An upright plate inside a microplate stacker carries two screw-driven lifts behind it and the electronics in front. x from the middle, z from the bench, in mm; the rear face is y -58.
- Stands on the chassis at z 11: M4 at x ±30, ±120. Carries the floor at z 179: M5 at x ±135. All on y -62.
- Rear: ball rails at x ±84.5, M3 at z 68 to 168, pitch 25. The two lifts must run parallel.
- Motor shelves: M4 screws from the front, 29.5 either side of each rail, z 53. Each drive thrusts up to 140 N, 27.5 behind the face.
- 6 mm stop pins at x ±94, z 66, take the same thrust.
- Front, all M3: board (±60, z 65 and 135), hood (±60, z 165.5), cable clips (±104, z 112).
- Cables cross at both sides near z 100, and in the middle at z 152 and z 27, with a cable tie at z 41.

Both rails, both motor shelves and the stops refer to one face, so the part is a single milled plate of 6061-T6, 290 x 168 mm. Drilling every rail hole in one set-up places the rails but doesn't make the lifts parallel: the rails' own 3.5 mm holes have 0.5 mm of play on the M3 screws, so each rail can lean 0.5 mm over the 100 mm between its end screws. Before the screws are tightened, one rail is squared to the plate's lower edge and the other is set parallel to it with a 157 mm gauge between their inner sides.

The thickness is 8 mm. An M5 thread in the top edge then has 1.5 mm of metal on each side, and the M4 threads below have 2 mm. The drive's moment, 140 N x 27.5 mm = 3.9 N·m, is small for such a plate.

The M3 holes are tapped right through. The stop pins press into holes 0.03 mm under size.

The side cables pass through notches 60 mm high that are open at the plate's edge, so a finished harness can be laid in sideways. The middle cables use two slots, 50 x 16 mm. Two 4.5 mm holes take the cable tie.

The model, in FreeCAD:

```python
"""Bulkhead."""

import FreeCAD as App
import Part
from FreeCAD import Vector

STATION = 84.5
DOWEL_D = 6
DOWEL_TIGHT = 0.03
FLOOR_Z = 187
FLOOR_T = 8
COVER_T = 4
COVER_Z = 5
BASE_Z = COVER_Z + COVER_T
BASE_T = 2
BULK_Y, BULK_T, BULK_X, NOTCH_X, NOTCH_Z = -58, 8, 145, 120, (70, 130)
UNDER_FLOOR, BASE_TOP = FLOOR_Z - FLOOR_T, BASE_Z + BASE_T


def pair(x, *rest):
    return [(-x, *rest), (x, *rest)]


STATIONS = (-STATION, STATION)
FLOOR_SCREWS = pair(135, BULK_Y - BULK_T / 2)
BULK_SCREWS = [*pair(120, BULK_Y - BULK_T / 2), *pair(30, BULK_Y - BULK_T / 2)]
UNDERRUN = 1
SHELF_Z = 57
SHELF_T = 8
RAIL_HOLES = [68 + 25 * i for i in range(5)]
CARRIAGE_Z = 70
STOP_PINS = pair(STATION + 9.5, CARRIAGE_Z - UNDERRUN - DOWEL_D / 2)  # take the motor's stall
SHELF_SCREWS = pair(29.5, SHELF_Z - SHELF_T / 2)
BOARD_W = 130
BOARD_H = 80
BOARD_Z = 100
BOARD_HOLES = [(x, y) for x, in pair(BOARD_W / 2 - 5) for y, in pair(BOARD_H / 2 - 5)]
CLIP_X = 104
CLIP_Z = 112
CLIPS = pair(CLIP_X, CLIP_Z)
WIRE_SLOT_Z, LINK_SLOT_Z, STRAP_HOLES = 152, 27, pair(4.5, 41)  # a cable tie goes through the holes
HOOD_SCREWS = pair(60, 165.5)
CLEAR = {2.5: 2.7, 3: 3.4, 4: 4.5, 5: 5.5}


def at_stations(points):
    return [(s + x, y) for s in STATIONS for x, y in points]


def holes(points, d):
    return [Part.makeCylinder(d / 2, BULK_T + 2, Vector(x, BULK_Y + 1, z), Vector(0, -1, 0)) for x, z in points]


def blind(points, z, into, d, depth):
    """Holes that start at height z and end in the drill's point."""
    tools = []
    for x, y in points:
        start = Vector(x, y, z)
        tools.append(Part.makeCylinder(d / 2, depth, start, into))
        tools.append(Part.makeCone(d / 2, 0, 0.3 * d, start + into * depth, into))
    return tools


def tapped(points, z, into, d, pitch, depth):
    threads = [Part.makeCylinder(d / 2, depth, Vector(x, y, z), into) for x, y in points]
    return blind(points, z, into, d - pitch, depth + 3 * pitch) + threads


def notch(x):
    width, height = 2 * (BULK_X - NOTCH_X), NOTCH_Z[1] - NOTCH_Z[0]
    box = Part.makeBox(width, BULK_T, height, Vector(x - width / 2, BULK_Y - BULK_T, NOTCH_Z[0]))
    return box.makeFillet(10, [e for e in box.Edges if e.BoundBox.YLength > BULK_T / 2])


def slot(z, length, width):
    r = width / 2
    x = length / 2 - r
    a, b = Vector(-x, BULK_Y, z - r), Vector(x, BULK_Y, z - r)
    c, d = Vector(x, BULK_Y, z + r), Vector(-x, BULK_Y, z + r)
    wire = Part.Wire([
        Part.LineSegment(a, b).toShape(),
        Part.Arc(b, Vector(x + r, BULK_Y, z), c).toShape(),
        Part.LineSegment(c, d).toShape(),
        Part.Arc(d, Vector(-x - r, BULK_Y, z), a).toShape(),
    ])
    return Part.Face(wire).extrude(Vector(0, -BULK_T, 0))


BULK_M3 = at_stations([(0, z) for z in RAIL_HOLES]) + [(x, BOARD_Z + y) for x, y in BOARD_HOLES] + CLIPS + HOOD_SCREWS

bulkhead = Part.makeBox(2 * BULK_X, BULK_T, UNDER_FLOOR - BASE_TOP, Vector(-BULK_X, BULK_Y - BULK_T, BASE_TOP))
bulkhead = bulkhead.cut([notch(-BULK_X), notch(BULK_X), slot(WIRE_SLOT_Z, 50, 16), slot(LINK_SLOT_Z, 50, 16)])
bulkhead = bulkhead.cut(
    holes(BULK_M3, 3)
    + holes(at_stations(SHELF_SCREWS) + STRAP_HOLES, CLEAR[4])
    + holes(STOP_PINS, DOWEL_D - DOWEL_TIGHT)
)
bulkhead = bulkhead.cut(tapped(FLOOR_SCREWS, UNDER_FLOOR, Vector(0, 0, -1), 5, 0.8, 10))
bulkhead = bulkhead.cut(tapped(BULK_SCREWS, BASE_TOP, Vector(0, 0, 1), 4, 0.7, 10))

result = bulkhead.removeSplitter()
Part.show(result)
```
